A robot's head nods on a pin in two small flanged bearings. When the end screw is tightened, the inner rings must not be pulled toward each other. The part between them has to:

- fit over a pin 7.98 mm across;
- stand between two F698 bearings (8 × 19 × 6 mm, inner ring 11.6 mm outside), whose flanges, 1.5 mm thick, seat on the ends of a sleeve 30 mm long;
- touch the inner rings only, and turn freely inside the sleeve's 19 mm bore;
- carry the clamping force of an M4 screw, about 2.5 kN;
- be made 1,000 times a year.

The length follows from the bearings: 30 + 2 × 1.5 - 2 × 6 = 21 mm between their inner faces. A spacer of just that length isn't enough: each bearing may be up to 0.12 mm narrower than its 6 mm, so the gap can reach 21.24 mm, and the screw would then pull the inner rings up to 0.24 mm toward each other and load the balls. So the spacer is 21.3 mm long (+0.05/0). That leaves 0.06 mm for a sleeve that is too long, so the sleeve's designer is asked to hold its length to 30 mm (0/-0.1). The second bearing is then pressed in by both its rings, only until it meets the spacer; its press fit in the sleeve holds it there, with its flange a few tenths of a millimetre off the sleeve's end.

The bore is 8.1 mm, which slides over the pin. The outside is 10.5 mm, under the inner ring's 11.6 mm, so the ends can't touch seals or outer rings.

What remains is a ring of 35 mm². The screw's 2.5 kN puts 71 MPa on it, well within 6061-T6, so steel isn't needed. It is turned from bar and tumbled, since a burr on an end face would set a bearing askew.

The part in FreeCAD (millimetres):

```python
"""Tilt spacer."""

import FreeCAD as App
import Part
from FreeCAD import Vector

TILT_BEARING = (8, 19, 6, 11.6)
SLEEVE_L = 30
TILT_FLANGE_T = 1.5
SPACER_D = 10.5
SPACER_OVER = 0.3  # beyond the gap between bearings of full width, as each may be 0.12 narrower; length +0.05/0
TILT_BEARING_X = SLEEVE_L / 2 + TILT_FLANGE_T - TILT_BEARING[2]  # its inner face


def sleeve(outside, bore, length):
    tube = Part.makeCylinder(outside / 2, length)
    return tube.cut(Part.makeCylinder(bore / 2, length + 2, Vector(0, 0, -1)))


TILT_SPACER = (SPACER_D, TILT_BEARING[0] + 0.1, 2 * TILT_BEARING_X + SPACER_OVER)

result = sleeve(*TILT_SPACER)
Part.show(result)
```
